Two flanges of a vacuum trap close on a centring ring whose 3.9 mm web sets the gap between them. The lower flange is 12 mm thick out to 172 mm diameter, but its rim beyond that is only 4 mm. Twelve M6 screws on a 192 mm circle pull on this rim and would bend it. Design a part that backs the flanges near the screws.

All diameters are about the trap's axis. The web carries an O-ring that measures 168.6 mm outside when free and spreads to about 171 mm when squeezed. It must not be pinched. A locating pin, 7.5 mm thick, crosses the gap on the screw circle. The part has to find its own centre when someone lays it in place at cleaning.

Greased screws at 5 N·m pull up to 5 / (0.15 × 0.006) = 5.6 kN each. The part sits in room air outside the seal and is baked at 150 °C. 200 a year.

The backing has to reach as near the screws as it can. At 183 mm outside it clears the screws by 1.5 mm and the pin by 0.75 mm. The screws' lever on the rim falls from 10 mm to 96 − 91.5 = 4.5 mm. Bending is then 5600 × 4.5 / (48 × 4² / 6) = 197 MPa, just below the 205 MPa at which 304 yields cold. At the 150 °C bake it yields at about 150 MPa, so the rim's surface gives a little. The rim doesn't fold, as its full section holds until this sum reaches 1.5 × 150 = 225 MPa, but the screws lose some pull: tighten them to 5 N·m again once the trap has cooled from its first bake. Without the ring it would be about 470 MPa.

Thickness is the size that matters. A thicker ring would hold the flanges off the web and relax the O-ring; a thinner one would let the rim bend before it helped. So the ring is laser cut from 304 plate and ground to the web's 3.9 mm.

The bore is 172 mm, outside the squeezed O-ring. Six round lugs reach in to 169.5 mm and centre the ring on the free O-ring with 0.45 mm of float, less than the gap to the pin. The rubber spreads between them. Both faces are alike, so it can't be laid in upside down.

Even if it took all twelve screws, it would see 67 000 / 3070 = 22 MPa.

The model, in CadQuery:

```python
"""Outer ring. Its lugs centre it on the O-ring, which spreads between them"""

import cadquery as cq

RING_WEB = 3.9
OUTER_RING_D, OUTER_RING_BORE, LUGS, LUG_D, LUG_TIPS = 183, 172, 6, 6, 169.5


def make_ring(outside, bore, height):
    """A flat ring, its underside at z = 0."""
    return cq.Workplane("XY").circle(outside / 2).circle(bore / 2).extrude(height)


lugs = (
    cq.Workplane("XY")
    .polarArray((LUG_TIPS + LUG_D) / 2, 0, 360, LUGS)
    .circle(LUG_D / 2)
    .extrude(RING_WEB)
)

result = make_ring(OUTER_RING_D, OUTER_RING_BORE, RING_WEB).union(lugs)
```
